This shroud surrounds the pan motor of a drone's camera and stops the camera from turning far enough to twist its leads. It sits under a flat plate with 2.9 mm holes 18 mm either side of the pan axis, along x. The motor is 28 mm in diameter and reaches 13 mm down. Below it turns a 24.5 mm disc, 3 mm thick, with a lug that reaches 14.75 mm from the axis and spans 25°, centred toward the tail when the camera looks ahead. The camera works through 150° each way and must be stopped 5° beyond. The motor's peak torque is 0.09 N·m. The camera's arm sweeps 20 mm below the plate. Outdoor use; 60 a year.

The stop sets the geometry. Toward the nose, opposite the turning lug, I put a fixed lug that also spans 25°. The two then meet after 180 − 12.5 − 12.5 = 155°, which is 5° past the working range. At about 14 mm from the axis the motor pushes with only 6.4 N, so printed PA12 is strong enough, and the lug comes in one piece with the ring.

The ring's bore is 31 mm, which leaves 1.5 mm round the motor. It is 17 mm deep, so it covers the disc and stays 3 mm above the camera's arm. The fixed lug starts 13.75 mm down, clear of the motor, and keeps 0.75 mm from the disc's rim.

At the top the wall is 6 mm thick, to hold two 1.75 mm pilots, 7 mm deep, for small tapping screws. Lower down it tapers to 1.5 mm, as nothing there needs the thickness.

The model, in FreeCAD:

```python
"""Pan cup."""

import FreeCAD as App
import Part
from FreeCAD import Vector

SERVO_L = 13
CUP_D, CUP_H, CUP_SCREW = 43, 17, 18
SHELL_PILOT = 1.75
PAN_RANGE = (-150, 150)
OVERRUN = 5
SERVO_GAP = 0.75
CUP_BORE = 31
PAN_DISC_D = 24.5
Z = Vector(0, 0, 1)


def rod(at, way, d, length):
    return Part.makeCylinder(d / 2, length, at, way)


def sector(z, radii, angles, height):
    """A part of a ring that stands on the plane."""
    (inner, outer), (start, end) = radii, angles
    base = Vector(0, 0, z)
    wedge = Part.makeCylinder(outer, height, base, Z, end - start)
    wedge.rotate(base, Z, start)
    return wedge.cut(Part.makeCylinder(inner, height, base, Z))


PAN_LUG = (180 - PAN_RANGE[1] - OVERRUN) / 2

r, bore = CUP_D / 2, CUP_BORE / 2
points = [(bore, 0), (r, 0), (r, 6 - CUP_H), (bore + 1.5, -CUP_H), (bore, -CUP_H)]
profile = Part.Face(Part.makePolygon([Vector(x, 0, z) for x, z in points + points[:1]]))
cup = profile.revolve(Vector(0, 0, 0), Z, 360)
cup = cup.fuse(sector(-CUP_H, (PAN_DISC_D / 2 + SERVO_GAP, bore + 1), (270 - PAN_LUG, 270 + PAN_LUG), CUP_H - SERVO_L - SERVO_GAP))  # pan stop
cup = cup.removeSplitter()
for side in (1, -1):
    cup = cup.cut(rod(Vector(side * CUP_SCREW, 0, 0), -Z, SHELL_PILOT, 7))

result = cup
Part.show(result)
```
